We need the body that carries a 40 mm fan in a plug-in module and guides it into a steel bay 43 mm wide and 41.4 mm high. The bay has a sill at its mouth that must not catch the module.

Measure from the bay floor, the bay's middle and the faceplate's front. The fan is 40 mm square and 28 mm deep, with 3.3 mm holes 32 mm apart. Its axis is 20.8 mm up and its inlet face 7 mm back; its screws come from behind.

The faceplate is 0.8 mm thick. Its bottom flange reaches 4.5 mm back along the floor. On the right a side flange, from 31.9 to 38.6 mm up, reaches 2.6 mm back; its outer face is 21 mm from the middle, and the bracket's wall must lie flush with it. It takes M3 screws from the front at 13.8 mm right, 34.1 up and at 16.2 left, 7.3 up. The handle's M2.5 screws pass 9 mm left, at 10.3 and 35.8 up, and can pull with 100 N together.

Air must reach the fan. We build 50,000 a year.

Between fan and bay there is 1.5 mm a side, so the walls are sheet: 0.2 mm play, 0.8 mm of steel, a bead 0.4 mm high and 0.1 mm clearance. While the module is straight, only the beads rub on the bay's sides, 42.8 mm across.

The material is galvanised DX51D, a forming grade, because the six M3 holes are drawn into collars. Each gives 1.8 mm of thread, 3.6 turns, where the bare sheet would give 1.6. No nuts are needed.

Four tabs lie against the corners of the fan's inlet face. Two front flanges take the faceplate. The left one has lobes that reach the handle's screws, so the pull goes straight into the bracket and the middle of the intake stays open.

The floor starts 4.7 mm back, clear of the faceplate's flange. Under the fan it narrows to 12 mm, and behind the fan it turns up by 30°, which lifts its underside 1.2 mm to climb the sill.

A progressive die makes it from one strip, with 0.8 mm bend radii throughout.

CAD program (FreeCAD, mm):

```python
"""Bracket."""

import math

import FreeCAD as App
import Part
from FreeCAD import Vector

SHEET = 0.8  # faceplate and bracket
TIP_ROUND = 0.5
M3 = 3
FAN = 40
FAN_DEEP = 28
FAN_PITCH = 32
FAN_X, AXIS_Z = 7, SHEET + FAN / 2
FAN_BACK, BOLT = FAN_X + FAN_DEEP, FAN_PITCH / 2
BEND_R, FAN_PLAY = 0.8, 0.2
BEND_OUT = BEND_R + SHEET
WALL_Y = FAN / 2 + FAN_PLAY + SHEET
FLOOR_Y = WALL_Y - BEND_OUT
SKID_ROOT, SKID_HALF, SKID_ANGLE, SKID_LONG = 15, 6, 30, 2  # the floor runs on under the fan and turns up, to climb the bay's sill
STRIP_X, STRIP_HALF = (SHEET + BEND_OUT, FAN_X - BEND_OUT), 19.5
NOTCH_X, NOTCH_HALF, NOTCH_R = 15.8, 11.4, 4
LEG_X, WALL_X, REAR_NOTCH_Z, WALL_R = 26.2, 34.4, 12.4, 2.5
WALL_TOP = {-1: 40.8, 1: 38.8}  # by side
TAB_WIDE, TAB_REACH, TAB_R = 7, 8.2, 1.5
FRONT_Z, FRONT_Y = (1.9, 38.6), {-1: 17.2, 1: 18.4}  # flanges behind the faceplate
LOBE, LOBE_R, COLLAR_HIGH = 3.2, 2.5, 1  # their lobes round the screws, and the tapped collars
FRONT_BEND_TOP = {-1: 31.5, 1: FRONT_Z[1]}  # the right bend ends under the faceplate's side flange
BEAD_AT, BEAD_TOP, BEAD_HIGH = (7.2, 24.4), (4.6, 0.8), 0.4  # for a bay 43 wide
TOP_REACH = 4.5
SIDE_REACH = 2.6
SEAM = 0.2
GRILLE_Y = 1.2
GRILLE_Z = 20.7
FACE_SCREW_OFF = (15, 13.4)
FACE_SCREWS = {side: (GRILLE_Y + side * FACE_SCREW_OFF[0], GRILLE_Z - side * FACE_SCREW_OFF[1]) for side in (-1, 1)}
HANDLE_Y = 9
HANDLE_Z = (10.3, 35.8)
HANDLE_CLEAR = 2.9


def outline(corners):
    """A face through corners (x, y) or (x, y, radius)."""
    points = [Vector(c[0], c[1], 0) for c in corners]
    turns = []
    for i, corner in enumerate(points):
        if len(corners[i]) == 2:
            turns.append([corner])
            continue
        radius = corners[i][2]
        back = (points[i - 1] - corner).normalize()
        ahead = (points[(i + 1) % len(points)] - corner).normalize()
        half = back.getAngle(ahead) / 2
        trim = radius / math.tan(half)
        middle = corner + (back + ahead).normalize() * (radius / math.sin(half) - radius)
        turns.append([corner + back * trim, middle, corner + ahead * trim])

    edges = []
    for last, turn in zip(turns[-1:] + turns[:-1], turns):
        edges.append(Part.LineSegment(last[-1], turn[0]).toShape())
        if len(turn) > 1:
            edges.append(Part.Arc(*turn).toShape())
    return Part.Face(Part.Wire(edges))


def bend(wide, angle, long):
    """A strip that bends up from the y axis through angle, then runs straight on."""

    def at(radius, turn, along=0):
        turn = math.radians(turn)
        return Vector(
            radius * math.sin(turn) + along * math.cos(turn),
            -wide / 2,
            BEND_OUT - radius * math.cos(turn) + along * math.sin(turn),
        )

    edges = [
        Part.Arc(at(BEND_OUT, 0), at(BEND_OUT, angle / 2), at(BEND_OUT, angle)),
        Part.LineSegment(at(BEND_OUT, angle), at(BEND_OUT, angle, long)),
        Part.LineSegment(at(BEND_OUT, angle, long), at(BEND_R, angle, long)),
        Part.LineSegment(at(BEND_R, angle, long), at(BEND_R, angle)),
        Part.Arc(at(BEND_R, angle), at(BEND_R, angle / 2), at(BEND_R, 0)),
        Part.LineSegment(at(BEND_R, 0), at(BEND_OUT, 0)),
    ]
    return Part.Face(Part.Wire([edge.toShape() for edge in edges])).extrude(Vector(0, wide, 0))


def flange(wide, reach, corner):
    """A flange that bends up from the y axis and ends reach above the sheet's underside."""
    bent = bend(wide, 90, reach - BEND_OUT)
    if not corner:
        return bent
    tips = [e for e in bent.Edges if isinstance(e.Curve, Part.Line) and abs(e.Curve.Direction.x) > 0.99]
    return bent.makeFillet(corner, tips)


def wall_outline(side):
    low, high, top = AXIS_Z - NOTCH_HALF, AXIS_Z + NOTCH_HALF, WALL_TOP[side]
    (root, back), foot, head = STRIP_X, AXIS_Z - STRIP_HALF, AXIS_Z + STRIP_HALF
    rear = [(NOTCH_X, BEND_OUT), (LEG_X, BEND_OUT), (LEG_X, REAR_NOTCH_Z, WALL_R), (WALL_X, REAR_NOTCH_Z, WALL_R), (WALL_X, top, WALL_R)]
    upper = [(NOTCH_X, top, WALL_R), (NOTCH_X, high, NOTCH_R), (back, high), (back, head)]
    step, step_z = SIDE_REACH + SEAM, FRONT_BEND_TOP[side]
    front = [(step, head, TIP_ROUND), (step, step_z + step - root, TIP_ROUND), (root, step_z)] if side < 0 else [(root, head, TIP_ROUND)]
    lower = [(root, foot, TIP_ROUND), (back, foot), (back, low), (NOTCH_X, low, WALL_R)]
    return outline([(x, side * z, *radius) for x, z, *radius in rear + upper + front + lower])


def wall_flanges(side):
    """The two fan tabs and the front flange's root: middle of the root, direction, width, reach, corner radius."""
    tabs = [((STRIP_X[1], side * (AXIS_Z + k * BOLT)), 0, TAB_WIDE, TAB_REACH, TAB_R) for k in (-1, 1)]
    low, high = FRONT_Z[0], FRONT_BEND_TOP[side]
    return tabs + [((STRIP_X[0], side * (low + high) / 2), 180, high - low, BEND_OUT + TIP_ROUND, 0)]


def front_outline(side):
    """The flange that the faceplate lies on, in (y, z). The left one is clamped by the handle's screws too."""
    (low, high), edge, (y, z) = FRONT_Z, side * FRONT_Y[side], FACE_SCREWS[side]
    if side < 0:
        tip, free = y + LOBE, 2 * TIP_ROUND - FLOOR_Y
        lobes = [(edge, low, TIP_ROUND), (edge, z - LOBE / 2 - (tip - edge), LOBE_R), (tip, z - LOBE / 2, LOBE_R), (tip, high, LOBE_R),
                 (free, high, 1), (free, FRONT_BEND_TOP[side], TIP_ROUND)]
    else:
        tip, (lower, upper) = HANDLE_Y - LOBE, HANDLE_Z
        lobes = [(y - LOBE, low, LOBE_R), (tip, lower - LOBE / 2, LOBE_R), (tip, lower + LOBE, LOBE_R), (edge, lower + LOBE / 2, 1),
                 (edge, upper - LOBE - (edge - y + LOBE), LOBE_R), (y - LOBE, upper - LOBE, LOBE_R), (tip, upper - LOBE, LOBE_R), (tip, high, LOBE_R)]
    return outline([(side * FLOOR_Y, low), *lobes, (side * FLOOR_Y, FRONT_BEND_TOP[side])])


def bead():
    """The rib that rubs on the bay's wall, rising below z = 0."""
    long, radius = BEAD_TOP[0] - BEAD_TOP[1], BEAD_TOP[1] / 2
    root = radius + BEAD_HIGH
    section = Part.makePolygon([
        Vector(-long / 2, -root, 0),
        Vector(-long / 2, root, 0),
        Vector(-long / 2, radius, -BEAD_HIGH),
        Vector(-long / 2, -radius, -BEAD_HIGH),
        Vector(-long / 2, -root, 0),
    ])
    middle = Part.Face(section).extrude(Vector(long, 0, 0))
    end = Part.makeCone(radius, root, BEAD_HIGH, Vector(0, 0, -BEAD_HIGH), Vector(0, 0, 1), 180)
    end = end.rotated(Vector(0, 0, 0), Vector(0, 0, 1), -90).translated(Vector(long / 2, 0, 0))
    other_end = end.rotated(Vector(0, 0, 0), Vector(0, 0, 1), 180)
    return middle.multiFuse([end, other_end]).removeSplitter()


def wall(side):
    x, y = BEAD_AT[0], side * BEAD_AT[1]
    sheet = wall_outline(side).extrude(Vector(0, 0, SHEET))
    sheet = sheet.fuse(bead().translated(Vector(x, y, 0)))
    sheet = sheet.cut(bead().translated(Vector(x, y, SHEET)))
    for at, way, *sizes in wall_flanges(side):
        sheet = sheet.fuse(flange(*sizes).rotated(Vector(0, 0, 0), Vector(0, 0, 1), way).translated(Vector(*at, 0)))
    return sheet.removeSplitter()


def floor_outline():
    half = [(TOP_REACH + SEAM, FLOOR_Y, 1), (LEG_X, FLOOR_Y), (LEG_X, SKID_ROOT, 1), (FAN_BACK - 1, SKID_HALF, 1), (FAN_BACK, SKID_HALF)]
    return outline(half + [(x, -y, *radius) for x, y, *radius in half[::-1]])


def skid():
    """The floor's upturned end; it bends up from the y axis."""
    return bend(2 * SKID_HALF, SKID_ANGLE, SKID_LONG)


bracket = floor_outline().extrude(Vector(0, 0, SHEET))
bracket = bracket.fuse(skid().translated(Vector(FAN_BACK, 0, 0)))
for side in (-1, 1):
    leg = flange(LEG_X - NOTCH_X, NOTCH_HALF / 2, 0)
    leg = leg.rotated(Vector(0, 0, 0), Vector(0, 0, 1), side * 90)
    leg = leg.translated(Vector((NOTCH_X + LEG_X) / 2, side * FLOOR_Y, 0))
    upright = wall(side).rotated(Vector(0, 0, 0), Vector(1, 0, 0), side * 90).translated(Vector(0, side * WALL_Y, 0))
    front = front_outline(side).extrude(Vector(0, 0, SHEET))
    front = front.rotated(Vector(0, 0, 0), Vector(1, 1, 1), 120)  # (x, y) to (y, z)
    front = front.translated(Vector(SHEET, 0, 0))
    bracket = bracket.fuse(leg).fuse(upright).fuse(front).removeSplitter()

    fan_screws = [(side * BOLT, AXIS_Z + k * BOLT) for k in (-1, 1)]
    for x, way, screws in ((SHEET, 1, [FACE_SCREWS[side]]), (FAN_X, -1, fan_screws)):
        high = SHEET + COLLAR_HIGH
        for y, z in screws:
            at, along = Vector(x, y, z), Vector(way, 0, 0)
            bracket = bracket.fuse(Part.makeCylinder((M3 + SHEET) / 2, high, at, along))
            bracket = bracket.cut(Part.makeCylinder(M3 / 2, high, at, along))

for z in HANDLE_Z:
    bracket = bracket.cut(Part.makeCylinder(HANDLE_CLEAR / 2, SHEET, Vector(SHEET, HANDLE_Y, z), Vector(1, 0, 0)))

result = bracket.removeSplitter()
Part.show(result)
```
